This piece joins a small robot's gearmotor to its drive wheel. Distances run outward along the axle from the gearhead's face, in mm.

- Shaft: 6 diameter, ends at 21; its last 12 have a flat 2.5 from the axis.
- Two bearings, 17 bore: inner rings at 18.5 to 28.5 and 30.5 to 40.5, with 2 of shims between. Rings are 22.8 outside.
- The bearing housing's retaining ring leaves 26 free diameter from 40.5 to 42.
- Wheel: 17 hexagon bore, from 45 to 76; it must come off from outside.
- Housing cavity: 32 diameter, from 5 to 18.5, with a 6 mm key hole at 13.5.
- Loads: 83 N radial at 60; 2 N m either way.
- The wheel must stay on the robot if the shaft's fixing loosens.
- Indoors; 20 a year.

Shaft, bearings and wheel share one axis, so this is a lathe part. Brass C360 turns and broaches cleanly.

The journal is 17.002 to 17.014 mm, a light press in both bearings. A 22 mm shoulder bears on the inner ring alone and clears the housing's retaining ring. A circlip groove at 18.5 mm locks the hub behind the inner bearing, so it can't pull out.

Torque enters through a broached D bore, 6.04 mm with its flat 2.52 mm from the axis. The hole runs right through, so the broach can pass. An M4 set screw at the key hole only takes up play. Its hole shortens the flat's contact to about 6 mm; that is the most stressed place at 2 N m and should be tested.

Torque leaves through a milled hexagon, 17.04 mm across flats. An M8 thread in the end holds the wheel. Bending at the outer bearing is 83 × 24.5 / 470 mm³ = 4.3 MPa.

The part in build123d (millimetres):

```python
"""Wheel hub."""

from build123d import *

UP = (0, 0, 1)
FRONT = (0, -1, 0)
STANDS = (Align.CENTER, Align.CENTER, Align.MIN)
LEAD_IN, DRILL_POINT = 0.5, 0.3  # chamfers; the height of a 118 degree point in diameters
WHEEL_W = 30
WHEEL_X = 170
WHEEL_BOSS_OUT = 16
WHEEL_HEX = 17  # its bore, across the flats
GEAR_X = 110
SHAFT_D = 6
SHAFT_L = 21
SHAFT_FLAT = 2.5
BEARING_BORE = 17
BEARING_W = 10
BEARING_AT = 18.5
SHIM_T = 1
SHIMS = 2
BEARINGS_AT = (BEARING_AT, BEARING_AT + BEARING_W + SHIMS * SHIM_T)
BEARINGS_END = BEARINGS_AT[1] + BEARING_W
HUB_NOSE, HUB_NOSE_D, HUB_SET_SCREW = 9.5, 16.9, 13.5
HUB_BORE_D = SHAFT_D + 0.04
HUB_BORE_FLAT = SHAFT_FLAT + 0.02
HUB_BORE_END = SHAFT_L + 1
HUB_GROOVE_D = 16.2
HUB_GROOVE_W = 1.1
HUB_JOURNAL_D, HUB_SHOULDER_D = BEARING_BORE + 0.01, 22
HUB_HEX, HUB_HEX_D = WHEEL_HEX + 0.04, 19.2  # across the flats, and over the turned corners
HUB_SEAT, HUB_END = WHEEL_X - WHEEL_W / 2 - GEAR_X, WHEEL_X + WHEEL_BOSS_OUT - GEAR_X
HUB_M, HUB_TAP, HUB_TAP_DRILL = 8, 17, 6.8  # for the screw that holds the wheel on


def at(origin, z=UP, x=None):
    """A place whose z axis, and x axis if given, point that way."""
    return Location(Plane(origin, x_dir=x or ((0, 1, 0) if z[0] else (1, 0, 0)), z_dir=z))


def turned(profile):
    """A solid of revolution about z through (radius, z)."""
    with BuildPart(mode=Mode.PRIVATE) as body:
        with BuildSketch(Plane.XZ):
            Polygon(*profile, align=None)
        revolve(axis=Axis.Z)
    return body.part


def hub_profiles():
    """The hub's outside from its nose to the shoulder's rim, and from its outer end to the shoulder, as (radius, z)."""
    nose, journal, shoulder, seat = HUB_NOSE_D / 2, HUB_JOURNAL_D / 2, HUB_SHOULDER_D / 2, HUB_HEX_D / 2
    inner = [(nose - LEAD_IN, HUB_NOSE), (nose, HUB_NOSE + LEAD_IN), (nose, BEARING_AT), (journal, BEARING_AT + LEAD_IN), (journal, BEARINGS_END), (shoulder, BEARINGS_END), (shoulder, HUB_SEAT)]
    outer = [(HUB_HEX / 2 - LEAD_IN, HUB_END), (seat, HUB_END - 1.5), (seat, HUB_SEAT)]
    return inner, outer


inner, outer = hub_profiles()
drill, m = HUB_TAP_DRILL / 2, HUB_M / 2
with BuildPart() as hub:
    add(turned([(0, HUB_NOSE), *inner, *reversed(outer), (m, HUB_END), (m, HUB_END - HUB_TAP), (drill, HUB_END - HUB_TAP), (drill, HUB_BORE_END + DRILL_POINT * HUB_TAP_DRILL), (0, HUB_BORE_END)]))
    with BuildSketch(Plane.XY.offset(BEARING_AT)):  # circlip's groove
        Circle(HUB_SHOULDER_D / 2)
        Circle(HUB_GROOVE_D / 2, mode=Mode.SUBTRACT)
    extrude(amount=-HUB_GROOVE_W, mode=Mode.SUBTRACT)
    with BuildSketch(Plane.XY.offset(HUB_SEAT)):  # the wheel's seat
        Circle(HUB_SHOULDER_D / 2)
        RegularPolygon(HUB_HEX / 2, 6, major_radius=False, mode=Mode.SUBTRACT)
    extrude(amount=HUB_END - HUB_SEAT, mode=Mode.SUBTRACT)
    with BuildSketch(Plane.XY.offset(HUB_NOSE)):  # D bore
        Circle(HUB_BORE_D / 2)
        with Locations((0, -HUB_BORE_FLAT)):
            Rectangle(HUB_BORE_D, HUB_BORE_D, align=(Align.CENTER, Align.MAX), mode=Mode.SUBTRACT)
    extrude(amount=HUB_SEAT - HUB_NOSE, mode=Mode.SUBTRACT)
    with Locations((0, 0, HUB_NOSE)):
        Cone(HUB_BORE_D / 2 + LEAD_IN, 0, HUB_BORE_D / 2 + LEAD_IN, align=STANDS, mode=Mode.SUBTRACT)  # lead-in
    with Locations(at((0, -HUB_NOSE_D / 2, HUB_SET_SCREW), FRONT)):
        Hole(2, HUB_NOSE_D / 2)  # M4 set screw

result = hub.part
```
